This part keeps walls away from a small quadcopter's rotors. Datum: craft centre, belly z = 0, front -y.

- Blade tips reach 103.5 mm in x and y. The 273 g craft may touch a wall at 2 m/s (0.55 J).
- It drops over a moulded frame. Pods 50 wide end at y -107.2 and 107.5, and side boxes 13 wide at x ±107.2. Diagonal tongues, 7 wide with tops at z 2.6, reach radius 138.7.
- Frame seats at z 33: (0, -103.8), (±103.8, 0), (±29, 104). The first stands in an open-topped sensor tower, 22.6 wide from y -107.2 to -97.3, which this part closes. The last two are lugs that reach x ±31.2 and y 106.2, from z 28.5 up.
- A top plate lies at z 34.2. Its 1.7 x 6 screws pass through this part into those seats, and bite in this part itself at (±95.4, ±95.4).
- Eight windows, 8.8 square and 0.8 thick: front x ±4.8, z 24.7; rear x ±5.9, z 22.6; sides z 9.8 and 19.4.
- Rear sockets on z 14.6: micro-USB x 8.5, microSD x -6.
- Front camera: 25.7 wide, its front sweeping up to z 14.8 and out to y -112.4.
- Rear cap: 49.7 wide, underside z 33.8.
- Infrared board, to be kept down: top z 28.9, y -101.7 to -100.7.

40,000 a year.

The cage has to take knocks and also carry windows, ports and screws, so it is one injection moulding in PA6-GF30. The core forms the inside, and four slides form posts, walls and openings.

Two rims, 3.4 mm wide at the foot and 4.2 high, run at 110 mm, 6.5 mm outside the blades. They bulge 1 mm outward. Posts and end walls join them.

Recesses leave 0.4 mm at the tongues' sides, tips and tops and at the pods' ends, because two large mouldings shrink unequally. The plain upper rim would clear the frame's rear lugs by only 0.1 mm: a recess there, 64 mm wide and reaching y 107 at the foot, with the same draft and up to z 33, leaves them 0.5 mm. The tongues' recesses go up to z 3.0: if they ended at z 2.6, right on the tongues' tops, the cage could rest there and not on its seats. Flared lead-ins guide the cage down. Lugs 1.2 mm thick fill the space between the frame's seats and the top plate, and the corner bosses are 5.7 mm deep for the screws.

Each window sits flush in a 9 mm pocket with a ledge behind. The camera notch is 26 mm wide and ends at z 16.2, over 1 mm above the camera's sweep. But the camera reaches 2.4 mm further forward than the rims, so a wall in front would strike it first. Each rim therefore has two bumpers on its front, at x ±20, that stand out to y -113.4. That is 1 mm past the camera, and 0.6 mm is left when the front wall is pushed through its 0.4 mm of play onto the pod. Two ribs stop 0.3 mm above the infrared board and keep it down. Strength in a wall touch is to be tested.

The model, in build123d:

```python
"""Cage."""

import functools
import math
from build123d import *

DRAFT = 0.6
WALL = 1.1
PLAY = 0.15  # a side, where a board or module slides into a moulding
PILOT_D = 1.45
CLEAR_D = 2.2
BOSS_D = 4.4
PCB = 1.0
HALF, HEIGHT, CORNER_R = 110, 35, 35
SHEET = 0.8
TOP = HEIGHT - SHEET  # the face that the top frame lies on
SEAT = 33  # the cage's lugs rest on the lower frame here
RIM_W, RIM_H, RIM_Z, RIM_BULGE = 3.4, 4.2, 0.7, 1
BUMPER_X, BUMPER_HALF, BUMPER_END = 20, 1.5, 113.4  # they meet a wall in front before the camera, which reaches 112.4
FACE = 108.9  # outside of the walls and side posts
RECESS_END, NEST = 107.6, 0.4  # the walls' inner faces; play a side between cage and lower frame, for unequal shrinkage
POD_END = RECESS_END - NEST  # the front pod and the sensor boxes end here
REAR_RECESS = RECESS_END + 0.3  # the rear wall passes over the sockets' mouths
LUG_RECESS = (32, 107)  # half width and end of the recess round the frame's rear lugs
WALL_HALF, SIDE_POST_HALF, CORNER_POST_HALF, CORNER_POST_R = 25, 7.5, 6.3, 139.3
NOTCH_HALF, NOTCH_TOP = 13, 16.2
CORNER_SCREW = 95.4
EDGE_SCREW = 103.8
REAR_SCREW = (29, 104)
BOSS_Z = 28.5  # underside of the short screw bosses
CAP_UNDER = HEIGHT - 1.2
TOWER_HALF = 11.3
TOWER_BACK = 97.3
SHELF_Z = 18.9  # the front and rear infrared boards stand on it
BOX_TOP = 25.2
KEY_HALF, KEY_END, KEY_TOP = 3.5, 138.7, 2.6  # the tongue that keys each corner into the cage
WINDOW, WINDOW_LEDGE, WINDOW_T, WINDOW_PITCH, FRONT_WINDOW_Z = 8.8, 0.8, 0.8, 9.6, 24.7
REAR_WINDOW_PITCH, REAR_WINDOW_Z = 11.8, 22.6
IR_BOARD, IR_BACK = (19, 10), 100.7
SIDE_WINDOW_Z = BOX_TOP - WALL - IR_BOARD[0] / 2
USB_X, CARD_X = 8.5, -6
VIDEO_Z = 13.6


def tan(degrees):
    return math.tan(math.radians(degrees))


def polar(r, degrees):
    return r * math.cos(math.radians(degrees)), r * math.sin(math.radians(degrees))


def turned(points, degrees):
    c, s = polar(1, degrees)
    return [(x * c - y * s, x * s + y * c) for x, y in points]


def about_y(half):
    """An outline that is symmetric about the y axis, from its right half."""
    return list(half) + [(-p[0], *p[1:]) for p in half[::-1] if p[0]]


def rect(x0, x1, y0, y1):
    return [(x0, y0), (x1, y0), (x1, y1), (x0, y1)]


def square(half):
    return rect(-half, half, -half, half)


def pair(spot):
    return [spot, (-spot[0], spot[1])]


def outline(points, radius=0):
    """A face from corners (x, y) or (x, y, corner radius), facing +z."""
    if sum(a[0] * b[1] - a[1] * b[0] for a, b in zip(points, points[1:] + points[:1])) < 0:
        points = points[::-1]
    face = Face(Wire.make_polygon([p[:2] for p in points]))
    for p in points:
        if r := p[2] if len(p) > 2 else radius:
            face = face.fillet_2d(r, [face.vertices().sort_by_distance((*p[:2], 0))[0]])
    return face


def prism(points, root, tip, taper=DRAFT, radius=0, mode=Mode.ADD, on=Plane.XY):
    """Extrudes an outline from the level root to the level tip, narrowing by its draft."""
    face = outline(points, radius)
    face = on.offset(root) * (face if tip > root else -face)
    extrude(face, amount=abs(tip - root), taper=taper, mode=mode)


def boss(spots, d, root, tip, taper=DRAFT, mode=Mode.ADD):
    """Round bosses, d across at the tip and wider at the root."""
    h = abs(tip - root)
    radii = (d / 2 + h * tan(taper), d / 2)[:: 1 if tip > root else -1]
    with Locations(*[(x, y, (root + tip) / 2) for x, y in spots]):
        Cone(*radii, h, mode=mode) if taper else Cylinder(d / 2, h, mode=mode)


def holes(spots, d, z0, z1, taper=0):
    boss(spots, d, z0, z1, taper, Mode.SUBTRACT)


def lug(x0, x, y=0, half=BOSS_D / 2):
    """Outline of a lug that reaches from x0 to a round end about (x, y)."""
    end, r = x + math.copysign(half, x - x0), half - 0.1
    return [(x0, y - half), (end, y - half, r), (end, y + half, r), (x0, y + half)]


def spun(points, degrees):
    return [(*q, *p[2:]) for p, q in zip(points, turned([p[:2] for p in points], degrees))]


TO_FRONT = Plane.XZ  # sketch (x, z), levels are -y
LUG_SCREWS = [(0, -EDGE_SCREW), *pair((EDGE_SCREW, 0)), *pair(REAR_SCREW)]


def window_places():
    """Each window's outer face: origin in its middle, z pointing out."""
    ends = [Plane((k * pitch / 2, s * FACE, z), (1, 0, 0), (0, s, 0)) for s, pitch, z in ((-1, WINDOW_PITCH, FRONT_WINDOW_Z), (1, REAR_WINDOW_PITCH, REAR_WINDOW_Z)) for k in (-1, 1)]
    sides = [Plane((s * FACE, 0, SIDE_WINDOW_Z + k * WINDOW_PITCH / 2), (0, 1, 0), (s, 0, 0)) for s in (1, -1) for k in (-1, 1)]
    return ends + sides


@functools.cache
def cage_room():
    """The inside of the cage, with the recesses that take the pods and sensor boxes."""
    inner, back = HALF - RIM_W, RECESS_END
    with BuildPart() as room:
        prism(square(inner), 0, TOP, radius=CORNER_R - RIM_W)
        prism(rect(-WALL_HALF - 0.5, WALL_HALF + 0.5, -back, 0), 0, SEAT)
        prism(rect(-WALL_HALF - 0.5, WALL_HALF + 0.5, 0, REAR_RECESS), 0, TOP)
        prism(rect(-LUG_RECESS[0], LUG_RECESS[0], 0, LUG_RECESS[1]), 0, SEAT)
        prism(rect(-back, back, -SIDE_POST_HALF - 0.5, SIDE_POST_HALF + 0.5), 0, SEAT)
        for way in (45, 135):
            prism(turned(rect(-KEY_END - NEST, KEY_END + NEST, -KEY_HALF - NEST, KEY_HALF + NEST), way), 0, KEY_TOP + NEST, 0)
        for x, y0, y1 in ((WALL_HALF + 0.5, -back, REAR_RECESS), (back, -SIDE_POST_HALF - 0.5, SIDE_POST_HALF + 0.5)):  # lead-ins
            prism(rect(-x - 0.6, x + 0.6, y0 - 0.6, y1 + 0.6), 0, 2, 20)
    return room.part


edge, inner = HALF - RIM_BULGE, HALF - RIM_W - 1
with BuildPart() as cage:
    # The two rims: flat toward the outside, sloped for the slides toward each other
    path = outline(square(edge), CORNER_R - RIM_BULGE).outer_wire()
    for z, way in ((RIM_Z, 1), (TOP, -1)):
        with BuildSketch(Plane.XZ):
            with BuildLine():
                Polyline((edge, z + way * RIM_H), (inner, z + way * (RIM_H + 0.2)), (inner, z), (edge, z))
                ThreePointArc((edge, z), (HALF, z + way * RIM_H / 2), (edge, z + way * RIM_H))
            make_face()
        sweep(path=path)
    # Front and rear wall, side posts, corner posts
    for way, half in ((0, SIDE_POST_HALF), (90, WALL_HALF), (180, SIDE_POST_HALF), (270, WALL_HALF)):
        prism(turned(rect(inner, FACE, -half, half), way), RIM_Z + 1, TOP - 1, 0)
        prism(turned(rect(CORNER_POST_R - 3.5, CORNER_POST_R, -CORNER_POST_HALF, CORNER_POST_HALF), way + 45), RIM_Z + 1, TOP - 1, 0)
    # Bumpers on the front of both rims, drafted for the front slide
    for x in (-BUMPER_X, BUMPER_X):
        for z in (RIM_Z, TOP - RIM_H):
            prism(rect(x - BUMPER_HALF, x + BUMPER_HALF, z + 0.5, z + RIM_H - 0.5), edge, BUMPER_END, radius=0.5, on=TO_FRONT)
    add(cage_room(), mode=Mode.SUBTRACT)
    # Screw bosses and lugs under the top frame
    for way in (45, 135, 225, 315):
        prism(spun(lug(CORNER_POST_R - 1, CORNER_SCREW * math.sqrt(2)), way), TOP, BOSS_Z)
    for s in (1, -1):
        prism(lug(s * POD_END, s * EDGE_SCREW), TOP, SEAT, 0)
        prism(spun(lug(POD_END, REAR_SCREW[1], s * REAR_SCREW[0]), 90), TOP, SEAT, 0)
    # The front lug is the sensor tower's lid; its two ribs hold the infrared board down
    prism(rect(-TOWER_HALF, TOWER_HALF, -POD_END, -TOWER_BACK), TOP, SEAT, 0)
    for x in (-6, 6):
        prism(rect(x - 0.5, x + 0.5, -IR_BACK - 2, -IR_BACK + 1), SEAT, SHELF_Z + IR_BOARD[1] + 2 * PLAY)
    holes(square(CORNER_SCREW), PILOT_D, BOSS_Z, TOP)
    holes(LUG_SCREWS, CLEAR_D, SEAT, TOP)
    # Seat of the rear cap, camera notch, windows and ports
    prism(rect(-WALL_HALF, WALL_HALF, inner, HALF), CAP_UNDER, TOP, 0, mode=Mode.SUBTRACT)
    prism(rect(-NOTCH_HALF, NOTCH_HALF, -HALF - 1, -inner), 0, NOTCH_TOP, 0, mode=Mode.SUBTRACT)
    for place in window_places():
        prism(square(WINDOW / 2 + 0.1), 1.5, -WINDOW_T, 0, 0.85, Mode.SUBTRACT, place)
        prism(square(WINDOW / 2 - WINDOW_LEDGE), 0, -2, 0, 0.5, Mode.SUBTRACT, place)
    port = VIDEO_Z + PCB
    usb = [(USB_X + x, port + z) for x, z in about_y([(4, -0.3), (4, 1.7), (3, 2.7)])]  # micro-USB B plug, 6.85 x 1.8
    card = [(CARD_X + x, port + z) for x, z in about_y([(1.8, -0.9), (3.8, -0.2), (6.3, -0.2), (6.3, 2)])]  # microSD card, 11 x 1, and a notch for the nail
    for opening in (usb, card):
        prism(opening, -HALF, -inner, 0, 0.4, Mode.SUBTRACT, TO_FRONT)

result = cage.part
```
